Requirements for the long belt cover on a robot's upper arm, 400 a year:

- It closes the milled left face of the arm. Positions are from the elbow axis (forward, up), heights from that face.
- Edge to follow: 53 mm radius round the elbow axis and 51 mm radius round (−24, −160), joined by a slightly bowed back of 400 mm radius and a hollow front of 170 mm.
- Threads: M3 at (45.5, −16), (−48.5, −3), (−72, −137) and (22, −152).
- Inside run two belt pulleys, one on the axis, 37 mm across, and a flanged one of 41 mm at (−29, −162). The shaft on the axis ends 15 mm above the face. Round it lies the reducer's bearing cap, 86 mm across and 1 mm above the face, with screw heads on an 80 mm circle that reach 4 mm above the face.
- The arm's width limit leaves 34 mm above the face.
- This is the side people see and brush past, so no sharp edges and no heads standing out.

Both pulleys need full height near the ends of the cover, so a dome that falls away from the middle would have to stand out further than they need. I keep the top flat, 22 mm above the face, and drop it to the sides in a sloping band 17 mm wide and 12 high. The flat that remains still covers the lower pulley, although that sits 5 mm off the centre of its round end. With a 3.5 mm wall the shaft end has 3.5 mm of air.

The band's edges are rounded to 20 mm above and 10 mm below, which leaves no cast edge to catch a sleeve and lets the metal fill the mould easily. It is cast in A356, with the draft on the sides.

The four screws stand in open notches 9 mm wide, with their seats 7 mm above the face, so the heads lie below the skin. Their bosses are slim for the first 4.5 mm above the face, which leaves 0.7 mm beside the bearing cap and 0.5 mm over its screw heads. That is little for cast faces, so the first cover must be tried on an arm before the rest are cast. Rim, holes and notches are the only milling. The cutter alone would leave the edges of the notches sharp, which this side must not have. They are all broken by 0.5 mm, by hand, before the cover is painted.

The model, in CadQuery:

```python
"""Arm cover left.

x is forward, y outward and z up, from the shoulder axis in the arm's middle plane.
The elbow axis is at x = 0, z = 280, and the milled face at y = 76.
"""

import math
import cadquery as cq

ARM_LENGTH = 280
DRAFT = 1.1  # degrees, on the sides
SLOPE = math.tan(math.radians(DRAFT))
COVER_WALL = 3.5
ELBOW_R = 53
BARREL = (-24, 120, 51)
ARM_BACK_R = 400
ARM_FRONT_R = 170
ARM_SEAM = 76
ARM_CROWN = 98
ARM_BEVEL = (17, 12)  # the cover's sloping band: width, height
CLEAR = {3: 3.4, 4: 4.5, 5: 5.5, 6: 6.6, 8: 9}
NOTCH = 9
ARM_COVER_SCREWS = [(45.5, 264), (-48.5, 277), (-72, 143), (22, 128)]
ARM_NOTCHES = (-20, 180, 170, 0)
ARM_COVER_SEAT = 83
EDGE_BREAK = 0.5  # on the notches' edges, by hand before painting


def bridge(a, b, radius):
    """The arc that leads without a kink from circle a to circle b."""
    span, to_a, to_b = math.dist(a[:2], b[:2]), abs(radius - a[2]), abs(radius - b[2])
    turn = math.atan2(b[1] - a[1], b[0] - a[0]) + math.copysign(math.acos((span**2 + to_a**2 - to_b**2) / (2 * span * to_a)), radius)
    return (a[0] + to_a * math.cos(turn), a[1] + to_a * math.sin(turn), radius)


ARM_TOP = (0, ARM_LENGTH, ELBOW_R)
ARM_SIDE = [ARM_TOP, bridge(ARM_TOP, BARREL, ARM_BACK_R), BARREL, bridge(BARREL, ARM_TOP, -ARM_FRONT_R)]


def arm_outline(y, grow):
    """The wire at height y that runs anticlockwise round the circles (x, z, radius) of the arm."""
    # outward directions at the points where each circle touches the next
    ways = [
        math.atan2((v0 - v1) / (r1 - r0), (u0 - u1) / (r1 - r0))
        for (u0, v0, r0), (u1, v1, r1) in zip(ARM_SIDE, ARM_SIDE[1:] + ARM_SIDE[:1])
    ]

    def on(circle, way):
        u, v, r = circle
        return (u + (r + grow) * math.cos(way), v + (r + grow) * math.sin(way))

    wire = cq.Workplane("XZ", origin=(0, y, 0)).moveTo(*on(ARM_SIDE[0], ways[-1]))
    for k, circle in enumerate(ARM_SIDE):
        come, go = ways[k - 1], ways[k]
        turn = (go - come) % math.tau if circle[2] > 0 else -((come - go) % math.tau)
        wire = wire.threePointArc(on(circle, come + turn / 2), on(circle, go))
    return wire.close().val()


def arm_cover_skin(inset=0.0, rim=ARM_SEAM):
    band, rise = ARM_BEVEL
    knee, top = ARM_CROWN - rise - inset / 2, ARM_CROWN - inset
    sections = [arm_outline(y, (ARM_SEAM - y) * SLOPE - inset) for y in (rim, knee)]
    sections.append(arm_outline(top, -band - inset / 3))
    return (
        cq.Workplane(obj=cq.Solid.makeLoft(sections, True))
        .edges(cq.selectors.BoxSelector((-500, knee - 0.01, -500), (500, knee + 0.01, 500)))
        .fillet(10 - inset)
        .edges(">Y")
        .fillet(20 - inset)
    )


def slot_plane(screw, way, length, y):
    """A workplane in the middle of a slot that leads outward from a screw."""
    turn = math.radians(way)
    return cq.Workplane(
        "XZ", origin=(screw[0] + length / 2 * math.cos(turn), y, screw[1] + length / 2 * math.sin(turn))
    )


def notch_for_screw(screw, way, length=7):
    return (
        slot_plane(screw, way, length, ARM_COVER_SEAT)
        .slot2D(length + NOTCH, NOTCH, way)
        .extrude(ARM_COVER_SEAT - ARM_CROWN - 0.5)
    )


def boss(screw, way, rim, top, radius, length=12):
    wide = radius + (top - rim) * SLOPE * 2
    return (
        slot_plane(screw, way, length, rim)
        .slot2D(length + 2 * radius, 2 * radius, way)
        .workplane(offset=rim - top)
        .slot2D(length + 2 * wide, 2 * wide, way)
        .loft(ruled=True)
    )


def meets(edge, *skins):
    """Whether the edge lies on all the skins."""
    points = [cq.Vertex.makeVertex(*edge.positionAt(t).toTuple()) for t in (0.5, 0.2, 0.8)]
    return all(skin.distance(point) < 0.002 for point in points for skin in skins)


def make_arm_cover_left():
    rim = ARM_SEAM - 2
    outside = arm_cover_skin()

    room = arm_cover_skin(COVER_WALL, rim - 1)
    for screw, way in zip(ARM_COVER_SCREWS, ARM_NOTCHES):
        room = room.cut(boss(screw, way, rim - 2, ARM_SEAM + 5, 4.3))
        room = room.cut(boss(screw, way, ARM_SEAM + 4.5, ARM_CROWN, 7))
    cover = outside.cut(room)

    # notches for the screws
    notches = [notch_for_screw(screw, way) for screw, way in zip(ARM_COVER_SCREWS, ARM_NOTCHES)]
    for notch in notches:
        cover = cover.cut(notch)

    # screw holes
    cover = cover.cut(
        cq.Workplane("XZ", origin=(0, ARM_COVER_SEAT + 0.5, 0))
        .pushPoints(ARM_COVER_SCREWS)
        .circle(CLEAR[3] / 2)
        .extrude(ARM_COVER_SEAT - ARM_SEAM + 1)
    )

    skin = outside.val().Shells()[0]
    for notch in notches:
        wall = notch.val().Shells()[0]
        cover = cover.edges().filter(lambda e: meets(e, skin, wall)).chamfer(EDGE_BREAK)
    return cover


result = make_arm_cover_left()
```
